In a robot arm's wrist joints a hollow shaft links the motor's magnet ring to the reducer's input. Eight a year.

Distances run rearward from the reducer's input face.

- Input: bore 19 mm to centre in; six M3 threads, evenly spaced on a 25.5 mm circle, 4.5 mm deep.
- Magnet ring: bore 33 mm, bonded, from 0.5 to 14.5 mm.
- Ball bearing 17 × 26 × 5 mm, pressed on, from 19.5 to 24.5 mm. Only its inner ring may touch the shaft's shoulder.
- Brake disc: from 28 to 37 mm; its bore is 16.56 mm with two flats 15.06 apart.
- Encoder hub: bore 16.53 mm; it stops on the shaft's end at 45 mm, and its set screw needs a flat.
- A fixed-size tube, 10.5 mm across, passes through the middle and turns at another speed.
- Torque: 0.5 N m from the motor, 0.8 from the brake. Up to 2,000 rpm.

Five things must run true on one axis, so the shaft is turned from one piece of 7075-T6. It is light, which keeps the rotor's inertia low.

A 3 mm spigot of 18.98 mm centres it in the reducer. The magnet ring slides on a 32.96 mm seat up to a 36 mm collar, with 0.02 mm all round for the bond. Three M3 × 20 screws go in from behind the collar, through 16 mm of metal, and take 4 mm of the reducer's thread.

The bearing's journal is 17.01 mm for a press fit. Its shoulder is 19.5 mm, small enough to touch the inner ring only.

The 16.5 mm tail has two flats 15 mm apart. They drive the brake's disc and give the encoder's set screw its seat. A 12.5 mm bore clears the tube by 1 mm all round. That leaves 1.25 mm of wall at the flats, where 0.8 N m makes only 2 to 3 MPa.

CAD program (CadQuery, mm):

```python
"""Small rotor shaft. The reducer's input face lies at z = -35.5, and rearward is toward -z."""

import cadquery as cq

LEAD_IN = 0.5
in_z, bore, in_pcd, in_screw = -35.5, 19, 25.5, 3
stack, rotor_bore, standoff = 10, 33, 20
INPUT_SCREWS = 3
REAR_WALL = 7.5
ROTOR_SHOULDER = 1.5
BEARING_BORE, BEARING_WIDE, BEARING_SHOULDER = 17, 5, 19.5  # 6803
SHAFT_BORE, SHAFT_TAIL, SHAFT_FLATS = 12.5, 16.5, 15
BRAKE_FLANGE_T = 2
ENCODER_T = 2
READER_T = 1
READER_GAP = 0.5
ENCODER_STOP = 0.5

ring_front = in_z - 0.5
ring_back = ring_front - stack - 4
wall_front = ring_back - 5
wall_back = wall_front - REAR_WALL
board_z = wall_back - BRAKE_FLANGE_T - standoff
encoder_z = board_z + READER_T + READER_GAP + ENCODER_T
tail_z = encoder_z + ENCODER_STOP

collar, journal_end = ring_back - ROTOR_SHOULDER, wall_front - BEARING_WIDE - 1
spigot_r = (bore - 0.02) / 2
rotor_r = (rotor_bore - 0.04) / 2
collar_r = (rotor_bore + 3) / 2
journal_r = (BEARING_BORE + 0.01) / 2

shaft = (
    cq.Workplane("XZ")
    .polyline([
        (SHAFT_BORE / 2, in_z + 3),
        (spigot_r - LEAD_IN, in_z + 3),
        (spigot_r, in_z + 3 - LEAD_IN),
        (spigot_r, in_z),
        (rotor_r - 0.3, in_z),
        (rotor_r, in_z - 0.3),
        (rotor_r, ring_back),
        (collar_r, ring_back),
        (collar_r, collar),
        (BEARING_SHOULDER / 2, collar),
        (BEARING_SHOULDER / 2, wall_front),
        (journal_r, wall_front),
        (journal_r, journal_end),
        (SHAFT_TAIL / 2, journal_end - 0.5),
        (SHAFT_TAIL / 2, tail_z + 0.3),
        (SHAFT_TAIL / 2 - 0.3, tail_z),
        (SHAFT_BORE / 2, tail_z),
    ])
    .close()
    .revolve(360, (0, 0), (0, 1))
)

holes = (
    cq.Workplane("XY", origin=(0, 0, collar))
    .polarArray(in_pcd / 2, 0, 360, INPUT_SCREWS)
    .circle((in_screw + 0.2) / 2)
    .extrude(in_z - collar)
)

# two flats drive the brake's disc, and take the hub's set screw
flat_y = (SHAFT_FLATS / 2 + SHAFT_TAIL) / 2
flats = (
    cq.Workplane("XY", origin=(0, 0, tail_z))
    .pushPoints([(0, flat_y), (0, -flat_y)])
    .rect(2 * SHAFT_TAIL, SHAFT_TAIL - SHAFT_FLATS / 2)
    .extrude(wall_back - tail_z)
)

result = shaft.cut(holes).cut(flats)
```
